In our clockwork toy an upright key shaft winds a level spring arbor. This wheel sits on the arbor and takes the drive round the corner, 11 turns of the key to 7 of the arbor.

Datum: the arbor's axis, and the front face of a thin ratchet disc behind the wheel.
- Arbor: 2.2 mm square, corners rounded to 2.72 mm, with a collar face at 3.4 mm.
- Pinion: 7 teeth, 7.6 mm over the tips, 4.6 mm at the root. Its axis crosses the arbor's at 90°, 4.9 mm in front of the datum. The teeth lie 3.3 to 6.3 mm from the arbor's axis; beyond them is a 7.7 mm shroud.
- Ratchet disc: 0.15 mm thick, two 1.2 mm holes at 3.7 mm radius, to be driven round. There is 0.5 mm free behind it.
- The wheel turns inside a 14 mm recess.

Worst torque: 534 N mm, forced. The pinion is also driven backward as the spring unwinds. Runs dry; 30,000 a year.

Seven pinion teeth and an 11:7 ratio ask for 11 teeth on the face. They change section along their length, which die-cast zinc gives in one shot.

Forced, the wheel carries 534 / 5.5 = 97 N at the teeth. Each tooth is therefore steep in the middle, at 5.15 mm radius, so that the mesh resists being pushed apart. Toward both ends the flanks ease off, so that the wheel can also drive the pinion backward.

The teeth are 1.55 mm high on a 0.8 mm disc. The pinion's tips clear the disc by 0.3 mm, and the teeth end at 5.9 mm radius, inside the shroud. A 5.4 mm boss of the same height thickens the hub and stays 0.6 mm short of the pinion's teeth.

The disc is 13 mm across, 0.5 mm clear of the recess all round. The hub reaches the arbor's collar and is pressed on the square with 0.04 mm of grip. Two 1.12 mm pegs, 0.45 mm long, drive the ratchet disc. Disc, boss and hub have 1° of draft.

The model, in build123d:

```python
"""Crown wheel. Back face on z = 0."""

from build123d import *

PLAY = 0.08
GRIP = 0.04
SQUARE_HOLE = 2.8
SQUARE, SQUARE_D = 2.2, SQUARE_HOLE - PLAY  # arbor and winding shaft: the round corners are the journal
KEY_ANGLE = -10
WIND_TEETH = 7
CROWN_TEETH = 11
CROWN_D = 13.0
CROWN_DISC = 0.8
CROWN_HUB_D = 4.0
CROWN_HUB = 3.4
CROWN_BOSS_D, CROWN_TOOTH_HEIGHT = 5.4, 1.55
CROWN_TOOTH = ((4.8, 1.2, 0.2), (5.15, 1.2, 0.7), (5.9, 2.0, 0.25))  # radius, foot and tip of each section
DIE_DRAFT = 1
PEG_D, PEG_AT, PEG_HEIGHT = 1.2, 3.7, 0.45


def square_outline(play):
    """The section of arbor and winding shaft, grown by play."""
    with BuildSketch(mode=Mode.PRIVATE) as outline:
        Rectangle(SQUARE + play, SQUARE + play)
        Circle((SQUARE_D + play) / 2, mode=Mode.INTERSECT)
    return outline.sketch


CROWN_PHASE = 90 + (KEY_ANGLE - 90 + 180 / WIND_TEETH) * WIND_TEETH / CROWN_TEETH

with BuildPart(mode=Mode.PRIVATE) as tooth:
    for radius, foot, tip in CROWN_TOOTH:
        with BuildSketch(Plane.YZ.offset(radius)):
            Polygon((-foot / 2, 0), (foot / 2, 0), (tip / 2, CROWN_TOOTH_HEIGHT), (-tip / 2, CROWN_TOOTH_HEIGHT), align=None)
    loft(ruled=True)
with BuildPart() as crown:
    for d, height in ((CROWN_D, CROWN_DISC), (CROWN_BOSS_D, CROWN_DISC + CROWN_TOOTH_HEIGHT), (CROWN_HUB_D, CROWN_HUB)):
        with BuildSketch():
            Circle(d / 2)
        extrude(amount=height, taper=DIE_DRAFT)
    with Locations((0, 0, CROWN_DISC)):
        with PolarLocations(0, CROWN_TEETH, CROWN_PHASE):
            add(tooth.part)
    with BuildSketch():
        with Locations((0, PEG_AT), (0, -PEG_AT)):
            Circle((PEG_D - PLAY) / 2)
    extrude(amount=-PEG_HEIGHT)
    extrude(square_outline(-GRIP), amount=CROWN_HUB, mode=Mode.SUBTRACT)

result = crown.part
```
